In a proximity sensor's head, this piece gathers the 640 kHz field of a small winding and sends it out of the front only. The winding's bobbin is 6.2 mm across and 2.4 long with a 3.6 mm bore; an ear on its rear flange, 1.1 wide and reaching 3.9 from the axis, must be held against turning, and on the opposite side a twisted pair of enamelled leads, 0.22 thick, has to get out to the rear. A copper ring of 8.2 mm bore goes round it all, and the end of a circuit board, 0.88 thick with its copper and 8 wide, is glued 0.6 deep into the back, its flat sides facing the ear and the leads. 200,000 a year.

At 640 kHz the core must be magnetic yet hardly conduct, so it is MnZn ferrite, pressed along the axis and fired. Everything therefore opens along that axis.

Firing scatters sizes by about 2%. At 8 mm nominal, the largest core is 8.16 mm and still enters the 8.2 mm ring. The cavity, 6.4 mm across and 2.6 deep, clears the bobbin by 0.1 mm all round. The 3.4 mm post does the same in its bore and, with 9.1 mm², is the narrowest part of the magnetic path.

Two opposite slots, 1.4 mm wide, run the full 4 mm height. One takes the ear with 0.15 mm on each side, the other the leads. Their mouths are chamfered 0.15 mm to spare the enamel. A groove 1 mm wide and 0.6 deep across the back takes the board and leaves 0.8 mm of ferrite under it.

The model, in CadQuery:

```python
"""Pot core."""

import cadquery as cq

CORE_D, CORE_H, CORE_ROOM_D, CORE_ROOM_H, POST_D = 8, 4, 6.4, 2.6, 3.4
SLOT_W, SLOT_R, CORE_CHAMFER = 1.4, 2.6, 0.15  # one slot passes the coil's leads, the other keys the bobbin
CORE_GROOVE_W, CORE_GROOVE_H = 1, 0.6  # takes the board's end

slot_y = SLOT_R + CORE_D / 4
core = (
    cq.Workplane("XY")
    .circle(CORE_D / 2)
    .extrude(CORE_H)
    .pushPoints([(0, slot_y), (0, -slot_y)])
    .slot2D(CORE_D / 2, SLOT_W, 90)
    .cutBlind(CORE_H)
    .faces("|Z")
    .edges()
    .chamfer(CORE_CHAMFER)  # at the slots too, which spares the leads' enamel
)

room = cq.Workplane("XY").circle(CORE_ROOM_D / 2).circle(POST_D / 2).extrude(CORE_ROOM_H)
groove = (
    cq.Workplane("XY")
    .workplane(offset=CORE_H)
    .rect(2 * CORE_D, CORE_GROOVE_W)
    .extrude(-CORE_GROOVE_H)
)

result = core.cut(room).cut(groove)
```
